The stem is the core of a hand-coupled drum connector for HF, HCl, H2O2 and NH4OH. It must keep suction, returned liquid and blanket gas apart. z runs up from its tip.

- Socket: bore 26 up to z = 9, bore 46 from z = 11 to 36, with a gas groove round z = 26. Return enters at the step between the bores.
- A nut with an M68 x 4 thread and a 46.2 bore above it turns on the stem and pushes it in at z = 60. A 13 mm key ring, bore 45.2, snaps on below z = 55.
- Inside, a poppet with ribs of 21.7 mm shuts a 14 mm mouth at z = 16 with a 45° cone. A snap ring, 23.2 x 3, holds its spring at z = 70.
- A PFA cap is fused on at z = 80, with a 3 mm recess. It takes suction in the middle, return at radius 17 within ±25°, and two gas ways at radius 17, ±90°.
- O-rings have 2 mm cord. No metal.
- 20 a year.

The cap is fused on, which rules out PTFE, since it doesn't flow when melted. The stem is PFA, turned from rod; nose and seal grooves are cut in one chucking so that they run true to each other.

Three O-rings do the parting. The one on the nose at z = 6 keeps suction from return, the next at 19 keeps return from gas, and the last at 33 keeps gas from the room. Between the upper two a shallow gallery meets the socket's gas groove at any angle.

Three 5 mm return ways start at the shoulder, z = 14. Two gas ways start at the gallery. All lie at radius 17, between the 22 mm poppet bore and the outside. The thinnest wall, 1.8 mm, is where these ways pass under the barrel's seal grooves.

A collar of 60 mm, 5 thick, takes the nut's push and still passes its thread. A waist 0.3 mm deep holds the key ring. The stem is turned to z = 84: 3 mm to stand in the cap, and 1 mm to melt. Fusing takes about that much length. A stem that ended on the floor of the recess, at z = 83, would let the cap sink by 1 mm, while the nut, which reaches up to z = 79.7, has only 0.3 mm of play under the cap and would jam. A stop in the fusing jig halts the cap at z = 80, which is 20 mm above the collar.

CAD program (build123d, mm):

```python
"""Head stem. Three O-rings part its ways: suction at the tip, return on the shoulder, and gas in a gallery between the two on the barrel."""

import math
from build123d import *

CUT = Mode.SUBTRACT
BACK = (0, 1, 0)
FRONT = (0, -1, 0)


def span(pair):
    return pair[1] - pair[0]


def about(centre, size):
    return centre - size / 2, centre + size / 2


def row(count, pitch, centre=0):
    return [centre + (k - (count - 1) / 2) * pitch for k in range(count)]


def polar(r, angles):
    return [(r * math.cos(math.radians(a)), r * math.sin(math.radians(a))) for a in angles]


def grid(us, vs):
    return [(u, v) for u in us for v in vs]


BORE = 14
HEAD_STEM = 80
BARREL_D = 46
NOSE_D = 26
HEAD_FLANGE_Z = (55, 60)
KEY_RING = 13
WAIST = 0.3  # the key ring snaps into a waist so deep
HEAD_SPIGOT = 3
HEAD_MELT = 1  # fusing the cap on takes so much of the length
NOSE = 14
HEAD_SEALS_Z = (6, 19, 33)
WAY_D = 5
WAY_R = 17
RETURN_ANGLES = row(3, 25)
POPPET_SEAT = 16
GAS_WAYS = grid([0], row(2, 2 * WAY_R))
GALLERY_Z = 26
POPPET_BORE = 22
POPPET_SPRING_Z = (36, 70)
SNAP_RING = (23.2, 15, 3)


def figure(sketch, corners, r=0):
    """Inside the sketch, a polygon with corner radius r. A corner's third value is a radius of its own."""
    with BuildLine(mode=Mode.PRIVATE) as outline:
        Polyline(*[corner[:2] for corner in corners], close=True)
    make_face(outline.edges())
    for u, v, *own in corners:
        if own or r:
            fillet(sketch.vertices().sort_by_distance((u, v, 0))[0], own[0] if own else r)


def boss(d, start, way, length, mode=Mode.ADD):
    with BuildSketch(Plane(start, z_dir=way)) as circle:
        Circle(d / 2)
    extrude(circle.sketch, length, dir=way, mode=mode)


def drill(d, start, way, depth):
    boss(d, start, way, depth, CUT)


def discs(d, points, zs, mode=Mode.ADD, plane=Plane.XY):
    with BuildSketch(plane.offset(zs[0])) as circles:
        with Locations(*points):
            Circle(d / 2)
    extrude(circles.sketch, span(zs), dir=plane.z_dir, mode=mode)


def holes(d, points, zs, plane=Plane.XY):
    discs(d, points, zs, CUT, plane)


def turned(profile, mode=Mode.ADD, place=Location()):
    """A closed profile of (radius, z), revolved about the z axis of the place."""
    with BuildSketch(Plane(place * Location(Plane.XZ))) as section:
        figure(section, profile)
    revolve(section.sketch, Axis(place), mode=mode)


def ring(outside, inside, zs, mode=Mode.ADD, place=Location()):
    turned([(inside / 2, zs[0]), (outside / 2, zs[0]), (outside / 2, zs[1]), (inside / 2, zs[1])], mode, place)


with BuildPart() as part:
    nose, barrel, bore, (under, over), top = NOSE_D / 2 - 0.1, BARREL_D / 2 - 0.1, POPPET_BORE / 2, HEAD_FLANGE_Z, HEAD_STEM + HEAD_SPIGOT + HEAD_MELT
    turned([(BORE / 2, 0), (nose - 1, 0), (nose, 2), (nose, NOSE), (barrel - 1, NOSE), (barrel, NOSE + 2), (barrel, under), (30, under), (30, over), (barrel, over), (barrel, top),
            (bore, top), (bore, POPPET_SEAT + bore - BORE / 2), (BORE / 2, POPPET_SEAT)])
    for d, z in zip((NOSE_D, BARREL_D, BARREL_D), HEAD_SEALS_Z):
        ring(d, d - 3.4, about(z, 2.6), CUT)
    ring(BARREL_D, BARREL_D - 3, about(GALLERY_Z, WAY_D + 2), CUT)
    ring(BARREL_D, 2 * (barrel - WAIST), (under - KEY_RING, under), CUT)
    holes(SNAP_RING[0] + 0.2, [(0, 0)], (POPPET_SPRING_Z[1] - 0.2, POPPET_SPRING_Z[1] + SNAP_RING[2]))
    holes(WAY_D, polar(WAY_R, RETURN_ANGLES), (NOSE, top))
    holes(WAY_D, GAS_WAYS, (GALLERY_Z - WAY_D / 2, top))
    for (u, v), way in zip(GAS_WAYS, (FRONT, BACK)):
        drill(WAY_D - 0.5, (u, v, GALLERY_Z), way, barrel - WAY_R)

result = part.part
```
